Inside a vacuum interrupter for 40.5 kV, two contacts meet face to face. This is the fixed, upper one. It carries 1250 A when closed, and must break 25 kA without letting the arc stand and melt one spot.

It is brazed to a copper stem of Ø36, which ends in a spigot Ø19.9 × 4 mm on its axis. The moving contact comes up from 20 mm below, at an estimated 1.1 m/s, and is then pressed on with 2600 N from its spring and about 250 N from the air on the bellows. Open, the gap must hold a 185 kV impulse.

Around both runs a copper vapour shield with a bore of Ø102. Keep at least 16 mm from it.

The part lives in high vacuum for good, so nothing in it may give off gas. We build 1200 interrupters a year, with one of these in each.

An arc moves if its own current pushes it. Four slots, 5 mm wide, therefore cut the disc into petals. Each runs 20 mm off the centre and out through the rim, so the current has to flow along a petal to reach an arc out there, and its field drives the arc round. The petals keep roots 15 mm wide.

The slots can't help an arc that strikes in the middle. With a flat face the contacts could part on the solid core, within 17.5 mm of the centre, where the current comes straight down from the stem and nothing drives the arc. The face therefore has a central recess, Ø44 at its mouth and 2 mm deep, so that the two touch only on the ring outside it. Its side curves down to a floor of Ø30, since a straight side would leave sharp corners where it crosses the slots. At the edge of the core it is 0.8 mm deep. The moving contact's designer is asked for the same recess and the same rounded edges; a new pair then stands 1.6 mm apart there, and the core can touch again only once the two rings have worn by that much together.

Copper-chromium carries the current well, and wears and welds less under the arc than plain copper. The disc is sintered, then turned on both sides and slotted.

Ø68 leaves 17 mm to the shield. The rim is rounded to R3 on both faces, since a sharp edge would concentrate the field across the open gap. The slots are cut later and would bring sharp edges back, so these are rounded to R1 on both faces, and so are the petals' tips at the rim. The face's recess has no edge to round, since its side runs smoothly into the ring.

The back has a recess of Ø20 × 4.2 mm. It centres the stem's spigot and is 0.2 mm deeper, so that the stem's shoulder seats for brazing. Of the 14 mm thickness, 7.8 mm remain between it and the recess in the face.

The part in CadQuery (millimetres):

```python
"""Contact. Its slots drive the arc round the rim"""

import cadquery as cq

contact_d = 68
contact_t = 14
arc_slots, arc_slot_w, arc_slot_y = 4, 5, 20
recess_d, recess_floor_d, recess_depth = 44, 30, 2  # in the contact face; keeps the arc off the core

r = contact_d / 2
part = (
    cq.Workplane("XZ")
    .moveTo(r, 0)
    .lineTo(recess_d / 2, 0)
    .tangentArcPoint((recess_floor_d / 2, recess_depth), relative=False)
    .lineTo(0, recess_depth)
    .lineTo(0, contact_t)
    .lineTo(r, contact_t)
    .close()
    .revolve(360, (0, 0, 0), (0, 1, 0))
    .rotate((0, 0, 0), (0, 0, 1), 20)  # turns the seam clear of the slots
    .faces("%CYLINDER")
    .edges("%CIRCLE")
    .fillet(3)
    .faces(">Z")
    .workplane()
    .hole(2 * 10, 4.2)
)

slot = (
    cq.Workplane("XY")
    .center(r / 2, arc_slot_y)
    .slot2D(r + arc_slot_w, arc_slot_w)
    .extrude(contact_t)
)
for k in range(arc_slots):
    part = part.cut(slot.rotate((0, 0, 0), (0, 0, 1), 360 * k / arc_slots))

# Each rounding runs on from the back over the petals' tips and round the slot in the contact face
part = part.faces(">Z").edges("%LINE").fillet(1)

result = part
```
